Four spray rods hang beside the arms of a drone, and each needs a bracket on a 40 mm carbon tube that mustn't be crushed or slip round; the same bracket should serve left and right, 1,200 a year. From the tube's axis, the rod's pivot line passes through a point 48 mm to the side and 14 below and dips outward by 5°; an M6 screw on this line, with a spring of 660 N, presses the rod's knuckle and a 1 mm friction washer toward the arm, and the knuckle's face is 12.5 mm inward of that point. The knuckle has two flats, 11.9 mm from the pivot and 4 mm deep, which must meet a stop when the rod hangs and when it has swung up 95°. Spray reaches every surface.

Ring, pad and stop all have the same outline along the tube, so the bracket is a 48 mm slice of 6063-T6 extrusion, and the 5° dip costs no extra machining. Being the same from either end, it fits both sides. It is anodised after machining, since bare aluminium, wet with spray, would corrode against the carbon tube.

A 2 mm wall closes round the tube. A 2 mm slit below, with two M4 screws 24 mm apart, spreads the grip over the length instead of pinching one line. A 3.3 mm hole on top takes a rivet that keeps the ring from turning.

The pad's face lies 13.5 mm inward of the pivot point: knuckle plus washer. It is 24 mm high and 6 thick, tapped M6 right through for the 660 N. Two 2.5 mm webs box it to the ring. Beside the pad the slice is milled back to 32 mm, which saves mass.

Over the pad a 5 mm ledge stands out 4.6 mm. It covers 3.6 mm of the knuckle's flats, and its underside is 12 mm from the pivot, so each flat stops with 0.1 mm of play.

CAD program (CadQuery, mm):

```python
"""Rod clamp."""

import math
import cadquery as cq

TUBE_D = 40
SLIT, LUG_W, LUG_LOW, LUG_SCREW = 2, 7, -33, -28
RIVET_HOLE = 3.3
ROD_SIDE = 48
ROD_DROP = -14
ROD_CLAMP_L = 48
ROD_CLAMP_WALL = 2
ROD_SKEW = 5
PAD_W, PAD_L, PAD_T, ROD_LUGS = 24, 32, 6, (-12, 12)
FRICTION_T = 1
SWIVEL_FLAT = 12.5
KNUCKLE_DEPTH = 4
LEDGE_T = 5


def sin(degrees):
    return math.sin(math.radians(degrees))


def cos(degrees):
    return math.cos(math.radians(degrees))


def drill(part, d, at, way, depth):
    """A hole in the part."""
    return part.cut(cq.Workplane(obj=cq.Solid.makeCylinder(d / 2, depth, cq.Vector(at), cq.Vector(way))))


def slit_and_screws(part, places):
    part = part.cut(cq.Workplane().box(SLIT, 2 * TUBE_D, 200).translate((0, -TUBE_D, 0)))
    for z in places:
        part = drill(part, 4.5, (0, LUG_SCREW, z), (-1, 0, 0), LUG_W + SLIT)
        part = drill(part, 4, (0, LUG_SCREW, z), (1, 0, 0), LUG_W + SLIT)  # M4
    return part


PIVOT_WAY = cq.Vector(cos(ROD_SKEW), -sin(ROD_SKEW), 0)  # across the arm and up, as in the clamp's section
PAD_AT = cq.Vector(ROD_SIDE, ROD_DROP, 0) - PIVOT_WAY * (SWIVEL_FLAT + FRICTION_T)
LEDGE_W, PAD_ROOT = FRICTION_T + KNUCKLE_DEPTH - 0.4, TUBE_D / 2 + ROD_CLAMP_WALL + 0.2

# The lugs for the clamp's screws; x is across the arm and y up
lugs = (
    cq.Workplane()
    .box(SLIT + 2 * LUG_W, -LUG_LOW, ROD_CLAMP_L)
    .edges("|Z")
    .fillet(1)
    .translate((0, LUG_LOW / 2, 0))
)

rib_l = PAD_AT.x - LUG_W
pad = (
    cq.Workplane(cq.Plane(origin=PAD_AT, xDir=PIVOT_WAY, normal=(0, 0, 1)))
    .moveTo(-PAD_T / 2, 0)
    .rect(PAD_T, PAD_W)
    .extrude(ROD_CLAMP_L / 2, both=True)
    .pushPoints([(-rib_l / 2, PAD_W / 2 - 1.25), (-rib_l / 2, -PAD_W / 2 + 1.25)])
    .rect(rib_l, 2.5)
    .extrude(ROD_CLAMP_L / 2, both=True)
    .moveTo((LEDGE_W - PAD_T) / 2, (PAD_W + LEDGE_T) / 2)
    .rect(PAD_T + LEDGE_W, LEDGE_T)
    .extrude(ROD_CLAMP_L / 2, both=True)
)

bore = cq.Workplane().circle(TUBE_D / 2).extrude(ROD_CLAMP_L, both=True)

clamp = (
    cq.Workplane()
    .circle(TUBE_D / 2 + ROD_CLAMP_WALL)
    .extrude(ROD_CLAMP_L / 2, both=True)
    .union(pad)
    .union(lugs)
    .cut(bore)
)
for end in (1, -1):
    clamp = clamp.cut(
        cq.Workplane()
        .box(TUBE_D, 2 * TUBE_D, ROD_CLAMP_L)
        .translate((PAD_ROOT + TUBE_D / 2, 0, end * (PAD_L + ROD_CLAMP_L) / 2))
    )
clamp = slit_and_screws(clamp, ROD_LUGS)
clamp = drill(clamp, RIVET_HOLE, (0, 0, 0), (0, 1, 0), TUBE_D)
clamp = drill(clamp, 6, PAD_AT, PIVOT_WAY * -1, PAD_T + 0.5)  # M6

result = clamp
```
